Load cells under a lowering seat sit in two flat boxes, and this piece is one long wall of a box, there to keep fingers and dirt away from the cells. It stands on a plate with M3 screws coming up at 44 and 132 mm either side of its middle; end walls 1.5 mm thick close the box to 294 mm overall and are held by one M3 screw into each end, 14 mm above the plate. The box is 80 mm wide outside and must leave 60 mm free inside for the cells, and its roof hangs 22 mm above the plate on the cells alone and may never touch the wall; eight walls are needed a year.

The wall carries no seat load, but it must take screws in its edge and both ends, and stay under the roof. I make it 21 mm high, which leaves a 1 mm gap: too small for a finger, and enough to keep the weighing free.

A thickness of 6.35 mm puts about 1.7 mm of metal on each side of an M3 thread, and two such walls leave 67 mm inside. The length is 291 mm, so that a 1.5 mm end wall at each end makes up 294 mm.

Laser-cut 6061 plate gives the outline in one pass. I keep its edges plain: a notch 7 mm wide and 3.5 mm deep at each screw would go right through the wall, and the six openings would let in dirt too coarse for the 1 mm gap. The holes are drilled and tapped straight from the edges, with 10.5 mm of thread from below and 9 mm from the ends. An M3 x 16 screw through the 6.35 mm plate reaches 9.7 mm into the wall, and an M3 x 10 screw through the end wall 8.5 mm. Started from notch floors, with 9 mm of thread from below and 7 mm from the ends, the drill points from the ends would also break about 0.5 mm into the outer two holes from below. From the plain edges the drill goes 12 mm up and 10.5 mm in, which leaves about 1.9 mm of metal between them. The same bar fits either side of the box.

The part in build123d (millimetres):

```python
"""Sensor side. Its lower edge is y = 0; the edges are plain, so that no dirt gets in at the screws."""

import math
from functools import cache
from build123d import *

PITCH = {2: 0.4, 3: 0.5, 4: 0.7, 5: 0.8, 6: 1.0, 8: 1.25, 12: 1.5, 30: 3.5}  # the M12 pitch is a fine one; this part uses only M3
TAP_DRILL = {2: 1.6, 3: 2.5, 4: 3.3, 5: 4.2, 6: 5.0, 8: 6.8, 12: 10.5, 30: 26.5}
RUN_OUT = 3  # pitches of drilled hole under a blind thread
SENSOR_L = 294
SENSOR_H = 21
SENSOR_WALL = 6.35
SENSOR_END_T = 1.52
SENSOR_BAR_L = SENSOR_L - 2 * SENSOR_END_T
SENSOR_SCREW_X = (-132, -44, 44, 132)
END_SCREW_Z = 14
SENSOR_THREAD, SENSOR_END_THREAD = 10.5, 9  # for M3 x 16 through the plate and M3 x 10 through the end wall


def turned(*points):
    """A solid of revolution about z from its (radius, height) outline."""
    with BuildPart() as body:
        with BuildSketch(Plane.XZ):
            Polygon(*points, align=None)
        revolve(axis=Axis.Z)
    return body.part


@cache
def blind_hole(d, depth, drill_d, drill_depth):
    """What a drill and then a tap or reamer take away below z = 0."""
    tip = drill_d / 2 / math.tan(math.radians(59))
    return turned((0, 0), (d / 2, 0), (d / 2, -depth), (drill_d / 2, -depth), (drill_d / 2, -drill_depth), (0, -drill_depth - tip))


def tapped(d, depth):
    return blind_hole(d, depth, TAP_DRILL[d], depth + RUN_OUT * PITCH[d])


def sensor_side_outline():
    with BuildSketch() as outline:
        Rectangle(SENSOR_BAR_L, SENSOR_H, align=(Align.CENTER, Align.MIN))
    return outline.sketch


with BuildPart() as bar:
    extrude(sensor_side_outline(), amount=SENSOR_WALL / 2, both=True)
    with Locations([Pos(x, 0) * Rot(90, 0, 0) for x in SENSOR_SCREW_X]):
        add(tapped(3, SENSOR_THREAD), mode=Mode.SUBTRACT)
    with Locations([Pos(way * SENSOR_BAR_L / 2, END_SCREW_Z) * Rot(0, 90 * way, 0) for way in (-1, 1)]):
        add(tapped(3, SENSOR_END_THREAD), mode=Mode.SUBTRACT)

result = bar.part
```
